- Seals a small screw-in air fitting against the face of its M5 port. Datum: the port face, heights upward.
- It fills a flat steel washer with a 6.3 mm hole, 1 mm thick, which lies on the port face. The two must be handled as one piece.
- Below: the port's mouth, 5.3 mm across its chamfer.
- Above: the fitting's flat shoulder, 7.4 mm across, at height 1 mm once tight.
- Through the middle: the fitting's neck, 3.9 mm across from −0.2 to 1 mm, with the M5 thread below it. The washer must stay on the fitting before it is screwed in, and sit centred.
- Clamping force 1000 to 1500 N; air up to 1.6 MPa; 5 to 60 °C.
- 40,000 a year.

The steel washer should carry the clamping force and the rubber only the sealing. The gasket is therefore 1.2 mm thick in a 1 mm washer: it stands 0.1 mm proud on each face and is squeezed 17% before the metal meets. Rubber hardly compresses, so it needs somewhere to go. The outer edges are chamfered 0.1 mm, and the inside narrows from 5 mm at the faces to a lip at mid-thickness.

That lip is 4.1 mm across. It clears the 3.9 mm neck by 0.1 mm all round, which centres the washer, but has to stretch to pass the 5 mm thread, so the washer can't drop off.

Nitrile suits air and the temperature range. It is pressed straight into the primed washer, which joins the two without another operation, and the mould parts at the lip.

CAD program (build123d, mm):

```python
"""Port gasket. The rubber core of the port washer. Its lip centres the washer on the stem's neck and keeps it behind the thread."""

from build123d import *

WASHER_HOLE = 6.3
WASHER_THICKNESS = 1
PORT_GASKET_HOLE, PORT_GASKET_MOUTH, PORT_GASKET_THICKNESS = 4.1, 5, 1.2  # as moulded


def half_section(*corners):
    """The half section of a round piece, from (diameter, z) corners."""
    with BuildSketch(Plane.XZ, mode=Mode.PRIVATE) as section:
        with BuildLine():
            Polyline(*[(d / 2, z) for d, z in corners], close=True)
        make_face()
    return section.sketch


def circles(builder, d, *heights):
    """The round edges about z that have this diameter and one of these heights."""
    rounds = builder.edges().filter_by(GeomType.CIRCLE)
    return [e for e in rounds if abs(2 * e.radius - d) < 1e-3 and any((e.arc_center - Vector(0, 0, z)).length < 1e-3 for z in heights)]


proud = (PORT_GASKET_THICKNESS - WASHER_THICKNESS) / 2
bottom, top = -proud, WASHER_THICKNESS + proud
with BuildPart() as gasket:
    revolve(half_section((PORT_GASKET_MOUTH, bottom), (WASHER_HOLE, bottom), (WASHER_HOLE, top), (PORT_GASKET_MOUTH, top), (PORT_GASKET_HOLE, WASHER_THICKNESS / 2)), Axis.Z)
    chamfer(circles(gasket, WASHER_HOLE, bottom, top), proud)

result = gasket.part
```
